This panel closes the rear of a robot's base and carries everything that is plugged in there. Heights z are above the floor, y is from the centreline.

- Base: an opening 86 mm wide from z = 27 to 153, with M4 threads at y = ±49, z = 32, 90 and 149. A gasket and 1 mm rings lie between.
- Room: 120 wide, from a ledge at z = 20.5 up to z = 165.
- Power connector centred at z = 112: its body, 34 × 42, passes through; four M4 screws from outside at y = ±16, 35 above and below centre.
- M12 air union at z = 43.
- Circuit board inside, on knurled press-in pillars (shank 4.2, head 5 × 0.5) at y = ±37, z = 33 and 75. They also earth its cable screens.
- The connector is plugged by hand, often and roughly.
- 150 a year, IP54.

Everything hangs on this one plate, so it has to hold threads and pressed pillars. Steel S235, 4 mm thick, gives the connector's M4 screws 5.7 turns of thread, so they need no nuts. It also grips the knurls and conducts, so the cable screens are earthed through the pillars.

The plate is 110 × 139 mm. It overlaps the opening by 12 mm at the sides, 6 below and 7 above, which gives the gasket its land, and it clears the ledge by 0.5 mm.

The outline, the 36 × 48 connector opening and the six fixing holes are laser-cut. The opening leaves 1 mm at each side of the connector's body and 3 above and below. The tapped holes, the 12.2 mm hole for the air union and the pillar holes are drilled afterwards. Shallow 5 mm seats on the outer face sink the pillar heads flush.

CAD program (FreeCAD, mm):

```python
"""Connector plate. x is the brief's y, and y is its height z above the floor; here z = 0 is the plate's inner face and z = 4 its outer face."""

import FreeCAD as App
import Part
from FreeCAD import Vector

CLEAR = {3: 3.4, 4: 4.5, 5: 5.5, 6: 6.6, 8: 9, 10: 11}


def mirrored(points):
    return [(x, s * y) for x, y in points for s in ((1, -1) if y else (1,))]


REAR_THICK = 4
REAR_PLATE = (-55, 55, 21, 160, 6)
REAR_SCREWS = [(s * 49, z) for s in (1, -1) for z in (32, 90, 149)]
PANEL_SCREW = 4
CONNECTOR = dict(at=112, cut_out=(36, 48), holes=mirrored([(16, 35), (-16, 35)]))  # size 6B, holes 70 x 32
AIR = dict(base_at=43, thread=12)
BOARD = dict(at=54, holes=mirrored([(37, 21), (-37, 21)]), shank=4.2, head=(5, 0.5))


def oblong(x0, x1, y0, y1, r, z0, z1):
    """A block from z0 to z1 with its upright edges rounded."""
    block = Part.makeBox(x1 - x0, y1 - y0, z1 - z0, Vector(x0, y0, z0))
    upright = [e for e in block.Edges if e.BoundBox.ZLength > (z1 - z0) / 2]
    return block.makeFillet(r, upright)


def holes(points, d, y=0, z=-1):
    """Cutters from z to above the outer face, with the points measured from height y."""
    return [Part.makeCylinder(d / 2, REAR_THICK + 1 - z, Vector(px, y + py, z)) for px, py in points]


def connector_plate_blank():
    wide, high = CONNECTOR["cut_out"]
    plate = oblong(*REAR_PLATE, 0, REAR_THICK)
    opening = oblong(-wide / 2, wide / 2, CONNECTOR["at"] - high / 2, CONNECTOR["at"] + high / 2, 2, -1, REAR_THICK + 1)
    return plate.cut([opening] + holes(REAR_SCREWS, CLEAR[PANEL_SCREW]))


def connector_plate_holes():
    connector_screws = holes(CONNECTOR["holes"], PANEL_SCREW, CONNECTOR["at"])
    air_fitting = holes([(0, AIR["base_at"])], AIR["thread"] + 0.2)
    standoff_heads = holes(BOARD["holes"], BOARD["head"][0], BOARD["at"], REAR_THICK - BOARD["head"][1])
    standoffs = holes(BOARD["holes"], BOARD["shank"], BOARD["at"])
    return connector_screws + air_fitting, standoff_heads, standoffs


piece = connector_plate_blank()
for cuts in connector_plate_holes():
    piece = piece.cut(cuts)

result = piece
Part.show(result)
```
